One cross rail is to serve eight places in a stainless 304 tube frame. Everywhere it fits between two 25 mm square tubes, 388 mm apart.

Two of the rails hold the floor panel from above, three carry the deck with the lower process head, and two carry the upper head. The eighth only ties the rear posts together at the top. Panels and heads lie flat on the rail, or against its underside, and are held by M5 screws 140 mm either side of the middle. The screws are driven from that side alone.

Worst load: a head of 60 kg standing on one rail alone, 600 N. Tightest room: at the rear of the base, 30 mm from front to back and 27 mm high, under a drip apron. Expect water drips. At eight a machine we use 1,200 a year.

Eight places share one span, and the seven with screws share one spacing, so a single rail does for all: 25 × 25 × 2 square tube of stainless 304, sawn to 388 mm and welded between its neighbours. It fits the 30 × 27 mm room at the rear of the base.

With a head's full 600 N at the middle, and the ends taken as free to turn, the stress is 600 × 388 / 4 / 1,230 mm³ = 47 MPa.

The screws need threads that hold by themselves, and a 2 mm wall gives M5 only two and a half turns. So two 7 mm holes, 140 mm either side of the middle, take blind rivet nuts. They are countersunk to 9 mm, which keeps the nuts flush under a panel that must lie flat.

Only one face is drilled; the rail is turned to put it up or down. The holes also vent the tube while its ends are welded.

The model, in build123d:

```python
"""Cross rail."""

from build123d import *

UP = (0, 0, 1)
DOWN = (0, 0, -1)
SIDES = (-1, 1)
TUBE, TUBE_WALL, TUBE_R = 25, 2, 3
FRAME_W = 438
FRAME_IN = FRAME_W - 2 * TUBE
RAIL_SCREW_X = 140
RIVET_NUT_D = 7
RIVET_NUT_HEAD = 9


def at(point, way=UP, x_way=None):
    """The place at point whose z points along way."""
    return Plane(origin=point, x_dir=x_way, z_dir=way).location


def outline(corners, plane=Plane.XY):
    """A sketch through corners (u, v) or (u, v, radius)."""
    with BuildSketch(plane) as sketch:
        Polygon(*[c[:2] for c in corners], align=None)
        for u, v, radius in [c for c in corners if len(c) == 3]:
            fillet(sketch.vertices().sort_by_distance((u, v, 0))[0], radius)
    return sketch.sketch


def prism(corners, axis, start, end, mode=Mode.ADD):
    """An outline extruded along X (u, v = y, z), Y (x, z) or Z (x, y)."""
    plane = {"X": Plane.YZ.offset(start), "Y": Plane.XZ.offset(-end), "Z": Plane.XY.offset(start)}[axis]
    extrude(outline(corners, plane), end - start, dir=plane.z_dir, mode=mode)


def oblong(width, height, radius=0, centre=(0, 0)):
    return [(centre[0] + a * width / 2, centre[1] + b * height / 2, radius)[: 3 if radius else 2] for a, b in ((-1, -1), (1, -1), (1, 1), (-1, 1))]


def boss(diameter, length, starts=((0, 0, 0),), way=UP, mode=Mode.ADD):
    with Locations(*[at(p, way) for p in starts]):
        Cylinder(diameter / 2, length, align=(Align.CENTER, Align.CENTER, Align.MIN), mode=mode)


def drill(diameter, depth, starts=((0, 0, 0),), way=UP):
    boss(diameter, depth, starts, way, Mode.SUBTRACT)


def square_tube(axis, start, end):
    prism(oblong(TUBE, TUBE, TUBE_R), axis, start, end)
    prism(oblong(TUBE - 2 * TUBE_WALL, TUBE - 2 * TUBE_WALL, TUBE_R - TUBE_WALL), axis, start, end, Mode.SUBTRACT)


def span(size):
    return -size / 2, size / 2


def rivet_holes(starts, way):
    """Countersunk holes through one wall of a tube, for rivet nuts."""
    drill(RIVET_NUT_D, TUBE_WALL, starts, way)
    with Locations(*[at(p, way) for p in starts]):
        Cone(RIVET_NUT_HEAD / 2, RIVET_NUT_D / 2, 1, align=(Align.CENTER, Align.CENTER, Align.MIN), mode=Mode.SUBTRACT)


with BuildPart() as rail:
    square_tube("X", *span(FRAME_IN))
    rivet_holes([(s * RAIL_SCREW_X, 0, TUBE / 2) for s in SIDES], DOWN)

result = rail.part
```
